- Holds down the two side corners of a quadcopter's power board, and keeps a controller board above from being pressed onto it.
- Datum: middle of the power board's top face; x to the tail, z up, mm.
- Two M2 screws at (0, ±18) run down into the frame. Rubber grommets there are 4.6 mm across and stand 0.8 mm high.
- Transistors 1 mm tall stand close beside the grommets.
- A plug socket 2.9 mm high sits in the middle of the board.
- The controller's underside is at z = 7.4. Its four screws, at (±10, ±10), reach down to z = 3.2 and carry nuts 4 mm across flats.
- Quantity: 300 a year, as light as possible.

One strap across the board does both jobs with the two screws already there. It is 1.4 mm thick, and its top lies at z = 5.4, which leaves 2 mm to the controller's bare underside. Its own underside clears the socket by 1.1 mm.

The controller's screws reach below the strap, so the strap has to pass between them and their nuts. It is 5.6 mm wide in the middle and widens toward the screws, still 2 mm from the nearest nut.

Bosses 6.2 mm across carry the screw heads. Their last 1 mm narrows to 4.6 mm, the width of the grommet, so the wide part stays 0.8 mm above the transistors. Sintered PA12 needs no mould or supports under the span, doesn't conduct, and bends rather than snaps if the lid is struck.

The part in CadQuery (millimetres):

```python
"""Board bridge. The power board's middle is at x = -3, and z = 0 is on the bosses' feet, 0.8 above the board.

DECK, BRIDGE_TOP and the names ending in _Z or ESC_TOP are heights above the table, where the board's top face is at 9.8.
"""

import math
import cadquery as cq

FRAME_Z = 2
FRAME_T = 4.6
DECK = FRAME_Z + FRAME_T
M2_CLEAR = 2.4
STACK_X = -3
ESC_PATTERN = 25.5
ESC_REACH = ESC_PATTERN / math.sqrt(2)
ESC_SIDES = [(STACK_X, -ESC_REACH), (STACK_X, ESC_REACH)]
ESC_T = 1.2
ESC_LIFT = 2
GROMMET_D = 4.6
GROMMET_LIP = 0.8
ESC_Z = DECK + ESC_LIFT
ESC_TOP = ESC_Z + ESC_T
BRIDGE_TOP, BRIDGE_T, BRIDGE_BOSS = 15.2, 1.4, 6.2
BRIDGE_FOOT = 1  # over this height each boss is as narrow as its grommet, and clears the transistor beside it
BRIDGE_Z = ESC_TOP + GROMMET_LIP
BRIDGE_EDGE = [(-6.6, 0), (-6.6, 8), (-9.5, 12.5), (-5.2, 18), (-1, 18), (-1, 0)]


def whole(half):
    """A half outline and its mirror image, as one loop."""
    return half + [(x, -y) for x, y in half[::-1] if y]


height = BRIDGE_TOP - BRIDGE_Z
plate = (
    cq.Workplane("XY")
    .workplane(offset=height)
    .polyline(whole(BRIDGE_EDGE))
    .close()
    .extrude(-BRIDGE_T)
)
feet = cq.Workplane("XY").pushPoints(ESC_SIDES).circle(GROMMET_D / 2).extrude(BRIDGE_FOOT)
bosses = (
    cq.Workplane("XY")
    .workplane(offset=BRIDGE_FOOT)
    .pushPoints(ESC_SIDES)
    .circle(BRIDGE_BOSS / 2)
    .extrude(height - BRIDGE_FOOT)
)
bridge = (
    plate.union(bosses)
    .union(feet)
    .faces(">Z")
    .workplane(origin=(0, 0, height))
    .pushPoints(ESC_SIDES)
    .hole(M2_CLEAR)
)

result = bridge
```
